Ten cores a year are needed for an adult-size soft robot hand, 155 to 200 mm from wrist to middle fingertip. The core is glued upright to a flat plate, and a 0.4 mm knitted glove is bonded over it. Ten tendons sewn into the glove curl the digits until their tips meet the palm, and the core alone must open them again. Together the tendons press the wrist down with up to 200 N. Each runs into a 2 mm tube that lies just under the glove, from the plate to a mouth 32 to 44 mm above it. The tubes leave the wrist on a 70 x 43 mm oval, 9.8 mm apart round its palm side, and each has a 2.5 mm wide cable tie at its foot. People will squeeze the hand.

The core has to be stiff at the wrist and soft in the fingers, with nothing hard inside. Flexible polyurethane foam does both in one casting. The foot of the wrist, about 2,100 mm², carries 200 N at 0.1 MPa on average. Soft foam of 0.2 MPa would shorten by about half there, so the wrist and palm are poured in a 3 MPa mix up to 65 mm. The soft mix follows at once above that and in the thumb, and the two knit as they rise in a two-part mould.

The tendons pull about 15 mm to the palm side of the foot's middle. That bending, 3,000 N mm on a section modulus of 10,900 mm³, adds 0.27 MPa at the palm edge, which then bears about 0.37 MPa. Even the 3 MPa mix gives by an eighth or more there, so the wrist bows toward the palm at full pull. At the back edge the glue and the foam must hold almost 0.2 MPa in tension.

The fingers are moulded slightly bent toward the palm, so they start to curl the right way. The middle fingertip stands about 175 mm above the plate.

Ten open beds, 2.8 mm wide, let the tubes be laid in from outside before the glove goes on. The lowest 3 mm of the wrist is set in by 4.5 mm from the glove's outside, which makes room for the cable ties.

The model, in build123d:

```python
"""Foam core."""

import functools
import math
from bisect import bisect
from itertools import accumulate
from build123d import *

PER_TIER = 5
WRIST_HOLE_INSET, WRIST_HOLE_SHARE, STUMP_INSET = 2, 0.052, 4.5  # the tubes go in under the glove's hem
BED_W, BED_SINK, BED_STEPS = 2.8, 2, 5  # an open bed is moulded into the palm for each tube, whose middle lies BED_SINK under the glove's outside
GLOVE_T, HEM_Z = 0.4, 3
PALM_TOP, PALM_CROWN, PALM_SHOULDER = 109, 11, 6
PALM = [  # z, x from, x to, palm side, back, fullness
    (HEM_Z, -33, 41, -36, 11, 2.6),
    (13, -33, 45, -34, 11, 2.6),
    (23, -35, 46, -33, 11, 2.6),
    (37, -39, 46, -31, 11, 2.7),
    (51, -42, 48, -28, 11, 2.8),
    (66, -43, 50, -25, 11, 3),
    (80, -45, 50, -24, 10.5, 3.3),
    (90, -49, 51, -23.5, 9, 3.6),
    (PALM_TOP, -50, 52.5, -22, 3.5, 3.8),
]
PADS = [  # x, z, half width, half height, rise toward the palm side
    (-26, 48, 14, 26, 4), (4, 62, 17, 19, -4), (27, 36, 13, 22, 3), (3, 26, 8, 16, -2),
    (-35, 91, 8, 9, 1.5), (-11, 92, 7, 11, 2), (12, 93, 7, 11, 2), (37, 91, 8, 10, 1.5),
]
WEBS, WEB_W, WEB_L, WEB_DEPTH = (-25.5, -0.4, 25.6), 6, 14, 3  # the valleys between the knuckles, on both sides
DIGITS = {  # centre line x, y, z, width, thickness; the last row is the middle of the round tip
    "index": [(37, -9, 90, 20, 17), (38.6, -9, 105, 26, 22), (39.4, -10, 118, 25.5, 21), (40, -15, 132, 23.5, 20), (39.6, -23, 143, 22.5, 19), (39.4, -30, 149, 21, 18)],
    "middle": [(12, -9, 90, 19, 17), (12, -9, 105, 23, 22), (12.4, -9.5, 120, 24, 22), (12.6, -12, 138, 23.5, 21), (11.8, -19, 154, 22.5, 20), (11.8, -28, 165, 21.5, 19)],
    "ring": [(-12, -9, 90, 19, 17), (-12.4, -9, 105, 22.5, 21), (-12.6, -9.5, 119, 23, 21), (-12.4, -12, 134, 22, 20), (-11.8, -18, 148, 21.5, 19), (-11, -27, 158.5, 19.5, 18)],
    "little": [(-35, -9, 88, 18, 15), (-37.4, -9, 103, 22, 19), (-38.8, -9, 116, 21.5, 19), (-40, -10, 127, 19.5, 18), (-39, -13, 137, 17.5, 16), (-37.8, -16, 145, 13.5, 14)],
    "thumb": [(24, -13, 14, 16, 18), (35, -15, 27, 33, 36), (47, -17.5, 45, 37, 31), (57, -20, 64, 27, 23), (68, -22.5, 78, 21, 19), (77, -25, 88, 16, 15)],
}
FOLD_W = 1.8
FOLDS = [  # the glove's creases on the palm side: rise, then x, z along each
    (1.5, (-33, 45), (-19, 46), (-2, 51), (15, 59)),
    (1.5, (-52, 103), (-38, 104), (-25, 105)), (1.9, (-52, 94), (-40, 99), (-27, 101)), (1.9, (-51, 87), (-38, 94), (-28, 96)),
    (1.5, (-36, 91), (-32, 86), (-25, 92), (-21, 101)), (1.6, (-22, 101), (-11, 105), (-2, 102), (3, 98)),
    (1.9, (2, 101), (9, 106), (22, 106), (30, 100)), (1.5, (24, 109), (34, 106), (43, 108), (55, 112)),
    (2, (28, 102), (39, 96), (53, 92)), (1.9, (29, 96), (40, 89), (48, 81)), (1.6, (15, 89), (22, 82), (28, 84), (37, 86)),
    (2.2, (33, 82), (35, 65), (31, 52), (26, 38)), (2, (37, 62), (37, 39), (41, 27), (52, 19)),
    (2, (31, 47), (29, 34), (36, 27), (39, 17), (47, 12)), (2, (22, 46), (24, 24), (26, 12), (35, 5)),
    (1.6, (19, 51), (12, 35), (11, 20)), (1.4, (20, 40), (17, 28), (16, 12)),
    (1.9, (-36, 19), (-19, 20), (-6, 19), (3, 22)), (1.9, (-37, 11), (-19, 14), (-6, 13), (2, 16)),
    (1.1, (0, 90), (1, 76), (2, 65), (6, 59)), (1.4, (17, 86), (20, 75), (22, 68), (15, 58)), (1.6, (50, 69), (58, 60), (73, 57)),
    (1.4, (-14, 100), (-13, 88), (-11, 72)), (1.4, (-7, 98), (-5, 86), (-3, 72)), (1.4, (7, 101), (6, 88), (5, 74)), (1.4, (14, 100), (14, 88), (12, 74)),
    (1.2, (-25, 112), (-12, 114), (0, 112)), (1.1, (0, 112), (11, 112), (22, 110)),
    (1.4, (-25, 151), (-14, 145), (0, 147)), (1.2, (-22, 163), (-14, 154), (-1, 158)), (0.9, (-24, 137), (-12, 133), (-1, 136)),
    (1.4, (-2, 148), (12, 146), (25, 151)), (1.2, (-2, 143), (8, 140), (20, 142)), (1.1, (0, 166), (11, 163), (23, 165)),
    (1.4, (27, 149), (36, 139), (51, 147)), (1.2, (26, 135), (36, 132), (53, 139)), (1, (38, 125), (46, 125), (54, 127)),
    (1.1, (-47, 146), (-39, 141), (-31, 134)), (1, (-42, 129), (-35, 129), (-28, 133)), (1, (-40, 119), (-33, 120), (-26, 118)),
    (1, (41, 157), (39, 151), (37, 143)), (0.9, (12, 174), (10, 169), (9, 164)), (0.9, (-46, 125), (-43, 115), (-40, 108)),
    (1.1, (-21, 117), (-13, 116), (-4, 117)), (1.1, (4, 116), (12, 116), (20, 117)), (1.4, (53, 71), (60, 64), (71, 62)),
    (1.2, (-15, 93), (-10, 98), (-6, 95)), (1.2, (-14, 89), (-10, 92), (-5, 88)), (1.2, (-13, 84), (-8, 85), (-4, 82)), (1.2, (-12, 78), (-8, 79), (-4, 76)),  # puckers along the stitches
    (1.2, (5, 93), (11, 95), (15, 98)), (1.2, (6, 86), (11, 88), (15, 90)), (1.2, (5, 77), (10, 79), (14, 83)),
    (1, (-28, 75), (-21, 73), (-12, 73)), (1.3, (21, 55), (22, 49), (27, 50)), (1.4, (-7, 35), (-1, 29), (1, 22), (-1, 18)),
    (1.1, (2, 40), (10, 49), (18, 57)), (1, (8, 36), (13, 44), (18, 50)), (1.3, (34, 85), (38, 81), (41, 75)),
]
TENDONS = [  # from the little finger's side: name, number of the motor that pulls it (not used here), digit, x and z from the knot to the tube's mouth, then along the tube
    ("little flexor", 2, "little", [(-39, 133), (-40, 112), (-35, 91), (-33, 65), (-32, 44)], [(-32, 24), (-32.5, HEM_Z)]),
    ("thumb opposer", 8, "thumb", [(59, 66), (46, 58), (24, 59), (2, 60), (-9, 41)], [(-19, 22), (-29.5, HEM_Z)]),
    ("ring knuckle", 7, "ring", [(-12, 119), (-14, 110), (-13, 96), (-11, 75), (-6, 32)], [(-13, 18), (-21, HEM_Z)]),
    ("ring flexor", 3, "ring", [(-12, 152), (-13, 132), (-11, 113), (-10, 96), (-8, 75), (0, 36)], [(-5, 19), (-11, HEM_Z)]),
    ("middle knuckle", 4, "middle", [(12, 119), (9, 110), (7, 99), (6, 78), (6, 38)], [(2, 19), (-1, HEM_Z)]),
    ("middle flexor", 9, "middle", [(11, 156), (10, 138), (12, 113), (10, 99), (9, 78), (12, 38)], [(10, 19), (9, HEM_Z)]),
    ("index knuckle", 0, "index", [(36, 113), (33, 105), (29, 94), (23, 73), (18, 38)], [(18, 19), (19, HEM_Z)]),
    ("index flexor", 1, "index", [(37, 137), (36, 122), (37, 112), (33, 95), (28, 75), (25, 38)], [(26, 19), (29, HEM_Z)]),
    ("thumb adductor", 6, "thumb", [(66, 81), (56, 72), (44, 68), (37, 54), (34, 38)], [(36, 19), (37.5, HEM_Z)]),
    ("thumb flexor", 5, "thumb", [(76, 85), (67, 73), (57, 59), (48, 46), (43, 34)], [(44, 19), (41.5, HEM_Z)]),
]
DRIVES = range(2 * PER_TIER)


def between(rows, stations, s):
    """The row at s, on curves through the given rows that never overshoot them."""
    k = min(max(bisect(stations, s) - 1, 0), len(rows) - 2)
    rate = lambda i: [(b - a) / (stations[i + 1] - stations[i]) for a, b in zip(rows[i], rows[i + 1])]
    slope = lambda i: [2 * p * q / (p + q) if p * q > 0 else 0 for p, q in zip(rate(max(i - 1, 0)), rate(min(i, len(rows) - 2)))]
    h = stations[k + 1] - stations[k]
    t = (s - stations[k]) / h
    return [(1 + 2 * t) * (1 - t) ** 2 * a + t * (1 - t) ** 2 * h * p + t * t * (3 - 2 * t) * b + t * t * (t - 1) * h * q for a, b, p, q in zip(rows[k], rows[k + 1], slope(k), slope(k + 1))]


def oval(a, b, n, shares):
    """Points and outward directions at these shares of the way round an oval of fullness n, from the middle of its back."""
    power = lambda v, e: math.copysign(abs(v) ** e, v)
    turns = [math.tau * i / 360 for i in range(361)]
    spot = lambda t: (lambda r: (r * a * math.sin(t), r * b * math.cos(t)))((abs(math.sin(t)) ** n + abs(math.cos(t)) ** n) ** (-1 / n))
    fine = [spot(t) for t in turns]
    run = [0, *accumulate(math.dist(p, q) for p, q in zip(fine, fine[1:]))]
    for share in shares:
        i = bisect(run, share * run[-1]) - 1
        u, v = spot(turns[i] + turns[1] * (share * run[-1] - run[i]) / (run[i + 1] - run[i]))
        du, dv = power(u / a, n - 1) / a, power(v / b, n - 1) / b
        yield u, v, du / math.hypot(du, dv), dv / math.hypot(du, dv)


def spread(count, creased):
    """Shares of the way round a section; on the glove they lie closer on the palm side."""
    return [i / count + 0.07 * creased * math.sin(math.tau * i / count) for i in range(count)]


def bell(distance, width):
    return math.exp(-(distance / width) ** 2)


def crease(x, z):
    """How far the glove stands off the foam: each fold is a round ridge that dies away at both ends."""
    total = 0
    for rise, *line in FOLDS:
        if math.dist((x, z), line[1]) < math.dist(line[0], line[-1]) + 3 * FOLD_W:
            away, along = min((math.hypot(x - a[0] - t * (b[0] - a[0]), z - a[1] - t * (b[1] - a[1])), (i + t) / (len(line) - 1))
                              for i, (a, b) in enumerate(zip(line, line[1:]))
                              for t in [min(max(((x - a[0]) * (b[0] - a[0]) + (z - a[1]) * (b[1] - a[1])) / math.dist(a, b) ** 2, 0), 1)])
            total += (rise * bell(away, FOLD_W) * math.sin(math.pi * (0.08 + 0.84 * along)) ** 0.6) ** 2
    return math.sqrt(total)


def section(points, creased):
    return Face(Wire([Edge.make_spline(points, periodic=True, parameters=[*spread(len(points), creased), 1])]))


def stations(length, cap, pitch):
    """Even steps along a body and round its end, which is cap long: distance, share of the cap."""
    whole = length + cap * math.radians(85)
    count = round(whole / pitch)
    return [(min(s, length), math.sin(t), math.cos(t)) for i in range(count + 1) for s in [whole * i / count] for t in [max(s - length, 0) / cap]]


def palm_rings(inset, creased):
    shares, out = spread(96 if creased else 60, creased), []
    for z, up, full in stations(PALM_TOP - PALM_CROWN - HEM_Z, PALM_CROWN, 1.6 if creased else 3):
        z += HEM_Z + up * PALM_CROWN
        _, x0, x1, y0, y1, n = between(PALM, [r[0] for r in PALM], z)
        a, b, points = (x1 - x0) / 2 - PALM_SHOULDER * (1 - full), (y1 - y0) / 2 * full, []
        for u, v, du, dv in oval(a, b, n, shares):
            x, front = (x0 + x1) / 2 + u, min(max(0.3 - dv, 0), 1) * full
            pad = sum(h * bell(x - px, w) * bell(z - pz, l) for px, pz, w, l, h in PADS) * max(-v / b, 0) ** 2 * full
            web = sum(WEB_DEPTH * bell(x - wx, WEB_W) for wx in WEBS) * bell(z - PALM_TOP, WEB_L) * v / b * full
            lift = (crease(x, z) * front if creased and front else 0) - inset * full
            points.append((x + du * lift, (y0 + y1) / 2 + v - pad - web + dv * lift, z - inset * up))
        out.append(points)
    return out


def spine(name):
    """A digit's length, and its row at any distance along it."""
    rows = DIGITS[name]
    run = [0, *accumulate(math.dist(a[:3], b[:3]) for a, b in zip(rows, rows[1:]))]
    return run[-1], lambda s: between(rows, run, s)


def digit_rings(name, inset, creased):
    (length, row), cap = spine(name), DIGITS[name][-1][4] / 2
    shares, out = spread(28 if creased else 16, creased), []
    for s, up, full in stations(length, cap, 1.6 if creased else 3):
        *centre, width, thick = row(s)
        along = (Vector(row(min(s + 6, length))[:3]) - Vector(row(max(s - 6, 0))[:3])).normalized()
        side = Vector(0, 1, 0).cross(along).normalized()
        back, centre, points = along.cross(side), Vector(centre) + along * up * cap, []
        for u, v, du, dv in oval(width / 2 * full, thick / 2 * full, 2 + 0.3 * full, shares):
            p, front = centre + side * u + back * v, min(max(0.3 - dv, 0), 1) * full
            lift = (crease(p.X, p.Z) * front if creased and front else 0) - inset * full
            points.append(tuple(p + (side * du + back * dv) * lift - along * inset * up))
        out.append(points)
    return out


@functools.cache
def hand_rings(inset, creased):
    return [palm_rings(inset, creased), *(digit_rings(name, inset, creased) for name in DIGITS)]


@functools.cache
def hand_body(inset, creased):
    """Palm and five digits as one solid, inset from the glove's outside."""
    with BuildPart() as hand:
        palm, *digits = [loft([section(ring, creased) for ring in rings], clean=False, mode=Mode.PRIVATE) for rings in hand_rings(inset, creased)]
        add(palm, clean=False)
        add(digits, clean=False)
    return hand.part


def wrist(inset, shares):
    """Points round the wrist at the glove's hem, set in from it, each with its outward direction."""
    _, x0, x1, y0, y1, n = PALM[0]
    return [(Vector((x0 + x1) / 2 + u, (y0 + y1) / 2 + v), Vector(du, dv)) for u, v, du, dv in oval((x1 - x0) / 2 - inset, (y1 - y0) / 2 - inset, n, shares)]


WRIST_HOLES = wrist(WRIST_HOLE_INSET, [0.5 + WRIST_HOLE_SHARE * (4.5 - i) for i in DRIVES])


def skin_plane(x, z, creased=True):
    """The plane that touches the palm side of the glove there."""
    hits = []
    for rings in hand_rings(0, creased):
        for low, high in zip(rings, rings[1:]):
            for i in (i for i in range(len(low)) if abs(low[i][0] - x) < 9 and abs(low[i][2] - z) < 9):
                for a, b, c in ((low[i], low[i - 1], high[i]), (high[i - 1], high[i], low[i - 1])):
                    area = lambda p, q: (p[0] - x) * (q[2] - z) - (q[0] - x) * (p[2] - z)
                    weights = area(b, c), area(c, a), area(a, b)
                    if min(weights) * max(weights) >= 0 and sum(weights):
                        hits.append((sum(w * p[1] for w, p in zip(weights, (a, b, c))) / sum(weights), (Vector(b) - Vector(a)).cross(Vector(c) - Vector(a))))
    y, normal = min(hits, key=lambda hit: hit[0])
    return Plane((x, y, z), z_dir=normal * -math.copysign(1, normal.Y))


def skin(x, z, depth, creased=True):
    return skin_plane(x, z, creased).offset(-depth).origin


@functools.cache
def bed_line(i):
    """The middle of a tube in the palm, from the hem to its mouth, each point with the way in which the bed opens."""
    _, _, _, sewn, buried = TENDONS[i]
    (hole, out), rows = WRIST_HOLES[i], [*buried[::-1], sewn[-1]]
    line = [(hole + Vector(0, 0, HEM_Z), out)]
    for n in range(1, BED_STEPS + 1):
        share = n / BED_STEPS
        x, z = between(rows, [z for _, z in rows], HEM_Z + share * (sewn[-1][1] - HEM_Z))
        line.append((skin(x, z, BED_SINK, False), (out * (1 - share) + Vector(0, -share)).normalized()))
    return line


def bed_section(centre, out):
    """A level U round the tube, which reaches out through the skin."""
    r, reach = BED_W / 2, 3 * BED_W
    corners = [(0, -r), (reach, -r), (reach, r), (0, r)]
    return Plane(centre, out, (0, 0, 1)) * Face(Wire([Edge.make_three_point_arc((0, r), (-r, 0), (0, -r)), *(Edge.make_line(a, b) for a, b in zip(corners, corners[1:]))]))


with BuildPart() as core:
    add(hand_body(GLOVE_T, False), clean=False)
    for i in DRIVES:
        (hem, out), *line, (mouth, front) = bed_line(i)
        loft([bed_section(*row) for row in ((hem - Vector(0, 0, 0.2), out), *line, (mouth + Vector(0, 0, 1), front))], ruled=True, clean=False, mode=Mode.SUBTRACT)
    extrude(section([p for p, _ in wrist(STUMP_INSET, spread(24, False))], False), HEM_Z, dir=(0, 0, 1), clean=False)

result = core.part
```
